A lighter's lid is thrown open by a coil spring that has to work inside the petrol tank but stay dry. This part houses the spring, 3.1 mm thick, and guides a 3.2 mm plunger above it. Heights are from the underside of the tank's 3 mm top plate, which has a 4.3 mm hole for the part. The spring's lower end is 18.9 mm down, on a plug with a 3.58 mm shank, 3 mm long, that must close the foot petrol-tight against 25 N.

A link 1 mm wide stands on the plunger. With the lid shut, its foot is centred 0.75 mm up and it leans 31 degrees, pushing the plunger sideways with 13 N. A 3.8 mm tube runs alongside, 4.36 mm away between centres. Yearly need: 20,000.

Drawn C360 brass tube gives a smooth, straight bore, and it solders to the plate. The bore is 3.3 mm, which leaves the plunger 0.1 mm of play. Outside it is 4.8 mm, the most that the neighbouring tube allows with 0.06 mm to spare.

A 4.2 mm neck goes into the plate, with the shoulder against the underside. The neck stops 2.2 mm up instead of filling the plate's 3 mm. At the plate's upper face the leaning link reaches 1.9 mm from the centre line, more than the bore's 1.65 mm; at 2.2 mm up it reaches only 1.44 mm and passes.

The foot is reamed to 3.5 mm for 4 mm, so the plug is 0.08 mm tight and has its full length to seal on. The whole tube is 24.1 mm long.

The model, in CadQuery:

```python
"""Spring well, standing on its foot at z = 0; the underside of the tank's top plate is at z = 21.9."""

import math
import cadquery as cq

DECK_Z = 60.5
DECK_T = 3
AXLE_Y = 4.9
AXLE_Z = 67.2
TANK_TOP = DECK_Z - DECK_T
OPEN = 98
LINK_L = 6.6
LINK_W = 1
CRANK_R = 3.3
CRANK_ANGLE = 8
WELL_Y = 2
WELL_D = 4.8
WELL_BORE = 3.3
WELL_NECK_D = 4.2
WELL_SEAT = 2.2
PLUNGER_L = 5
SOCKET_H = 0.8
PLUG_SEAT = 3.5
PLUG_L = 3
LID_FITTED = 17.3
WELL_REAM = PLUG_L + 1
PIN_Y = AXLE_Y + CRANK_R * math.sin(math.radians(CRANK_ANGLE - OPEN))
PIN_Z = AXLE_Z - CRANK_R * math.cos(math.radians(CRANK_ANGLE - OPEN))
FOOT_Z = PIN_Z - math.sqrt(LINK_L**2 - (WELL_Y - PIN_Y) ** 2)
PLUNGER_Z = FOOT_Z - LINK_W / 2 + SOCKET_H - PLUNGER_L
LID_SEAT = PLUNGER_Z - LID_FITTED
WELL_Z = LID_SEAT - PLUG_L
WELL_L = TANK_TOP + WELL_SEAT - WELL_Z


def turned(corners):
    """A half section (r, z) revolved about z."""
    return cq.Workplane("XZ").polyline(corners).close().revolve(360, (0, 0, 0), (0, 1, 0))


d = WELL_D
bore = WELL_BORE
length = WELL_L
neck_d = WELL_NECK_D
neck_l = WELL_SEAT
foot_bore = PLUG_SEAT
foot_l = WELL_REAM

result = turned([(foot_bore / 2, 0), (d / 2, 0), (d / 2, length - neck_l), (neck_d / 2, length - neck_l), (neck_d / 2, length),
               (bore / 2, length), (bore / 2, foot_l), (foot_bore / 2, foot_l)])
```
